Two of these legs form the A-shaped mast of a small survey boat, which carries cameras, lamps and aerials. With 30 boats a year, 60 are needed.

Heights are from the floor of the socket in the leg's foot:

- The socket is 24 mm deep and can be bored up to 20 mm. The leg leans 3 degrees inward from it.
- A level M5 cross bolt, in the plane of the lean, passes 12 mm up.
- Five sheet aluminium shelves join the leg for good between about 90 and 650 mm up.
- A flat, level head plate rests on the leg's end at 1,144 mm.
- A hand's push on the mast gives each leg 50 N fore and aft, 613 mm up.
- Cables are tied along the outside. Rain and fresh water.

The leg bends most at the socket's mouth: 50 N x 589 mm = 29 N m. The shelves are best welded on, and welding softens 6061 to roughly 110 MPa, so I size for that. An 18 mm tube with a 2.5 mm wall has a section modulus of 417 mm³ and sees 71 MPa. With a 1.5 mm wall it would see 99 MPa, too close.

This is stock tube, so the work is two saw cuts and one drilled hole. The lower end is square and stands on the socket's floor. The upper end is cut at 3 degrees to the tube's square, so that it lies level under the head plate all round. The cross hole is 5.2 mm, close on an M5 bolt, and tilted by the same 3 degrees to run level. It lies athwart the boat, near the neutral axis for a fore-and-aft push.

CAD program (OpenSCAD, mm):

```openscad
// Mast leg.

$fn = 96;

DECK_Z = 359;
MAST_LEAN = 3;
MAST_TOP = 1513;
LEG_D = 18;
LEG_WALL = 2.5;
LEG_SOCKET = 24;
LEG_BOLT_Z = 20;
LEG_BOLT_HOLE = 5.2;
FOOT = [52, 30, 32];
LEG_Z = DECK_Z + FOOT[2] - LEG_SOCKET;
LEG_L = (MAST_TOP - 2 - LEG_Z) / cos(MAST_LEAN);

// Holes through a wall, centred on the origin.
module through(d, reach = 8) {
    cylinder(d = d, h = 2 * reach, center = true);
}

module leg() {
    difference() {
        linear_extrude(LEG_L + 1)
            difference() {
                circle(d = LEG_D);
                circle(d = LEG_D - 2 * LEG_WALL);
            }

        // the top, level when the leg leans
        translate([0, 0, LEG_L])
            rotate([-MAST_LEAN, 0, 0])
                translate([-LEG_D, -LEG_D, 0])
                    cube([2 * LEG_D, 2 * LEG_D, LEG_D]);

        // the bolt, level through the foot
        rotate([-MAST_LEAN, 0, 0])
            translate([0, 0, LEG_BOLT_Z - (FOOT[2] - LEG_SOCKET)])
                rotate([-90, 0, 0])
                    through(LEG_BOLT_HOLE, LEG_D);
    }
}

leg();
```
